A small camera gimbal hangs from this plate inside a drone's lower box, cushioned by four silicone dampers whose 3.5 mm necks take 2 mm sheet at (±10.5, ±13.5) mm from the yaw axis. Below hangs the yaw motor, 14 mm across, with M1.6 threads at (0, ±4.5); above stands a controller board whose screws come down at (±8.1, 0); and an M1.6 screw at (0, 8.8) must hang its head below as the yaw stop. Cables of 0.8 mm pass through on the axis and at (-3, 0), the load is some 30 g plus vibration, and the box leaves 32.7 × 39.7 mm, in which the plate must be free to sway; 120 a year.

The dampers call for 2 mm sheet, and a flat part with many holes suits the laser. I use 7075-T6 because three M1.6 threads are cut straight into it. Two millimetres give more than five turns, so no nuts are needed between plate and board. The five small holes are drilled in a jig, and the three for the controller and the stop are tapped. The two for the motor are 1.8 mm clearance holes.

The outline is 28 × 34 mm. That leaves 2.3 to 2.8 mm all round for swaying in the box, and 1.75 mm of metal outside each damper hole. The corners are rounded about the damper holes at 3.5 mm. One slot, 4 mm wide and 7 mm long, passes all the cables and still leaves 1.6 mm to the motor's screws.

CAD program (CadQuery, mm):

```python
"""Damper plate."""

import cadquery as cq

DAMPER_X = 10.5
DAMPER_Y = 13.5
DAMPER_NECK = 3.5
PLATE_W, PLATE_D, PLATE_T = 28, 34, 2
DRIVER_SCREW = 8.1
PLATE_SLOT, YAW_LEAD_X = 4, -3  # way for the gimbal's cables
GM_SCREW = 4.5
STOP_SCREW_Y = 8.8
CLEAR = {1.6: 1.8, 1.7: 2, 2: 2.4, 2.2: 2.5, 2.5: 2.9, 3: 3.4}


def corners(x, y):
    return [(x, y), (-x, y), (-x, -y), (x, -y)]


plate = (
    cq.Workplane("XY")
    .rect(PLATE_W, PLATE_D)
    .extrude(PLATE_T)
    .edges("|Z")
    .fillet(PLATE_W / 2 - DAMPER_X)
)
slot = (
    cq.Workplane("XY")
    .center(YAW_LEAD_X / 2, 0)
    .slot2D(-YAW_LEAD_X + PLATE_SLOT, PLATE_SLOT)
    .extrude(PLATE_T)
)
dampers = (
    cq.Workplane("XY")
    .pushPoints(corners(DAMPER_X, DAMPER_Y))
    .circle(DAMPER_NECK / 2)
    .extrude(PLATE_T)
)
gm_screws = (
    cq.Workplane("XY")
    .pushPoints([(0, GM_SCREW), (0, -GM_SCREW)])
    .circle(CLEAR[1.6] / 2)
    .extrude(PLATE_T)
)
screws = (
    cq.Workplane("XY")
    .pushPoints([(DRIVER_SCREW, 0), (-DRIVER_SCREW, 0), (0, STOP_SCREW_Y)])
    .circle(1.6 / 2)
    .extrude(PLATE_T)
)

result = plate.cut(slot).cut(dampers).cut(gm_screws).cut(screws)
```
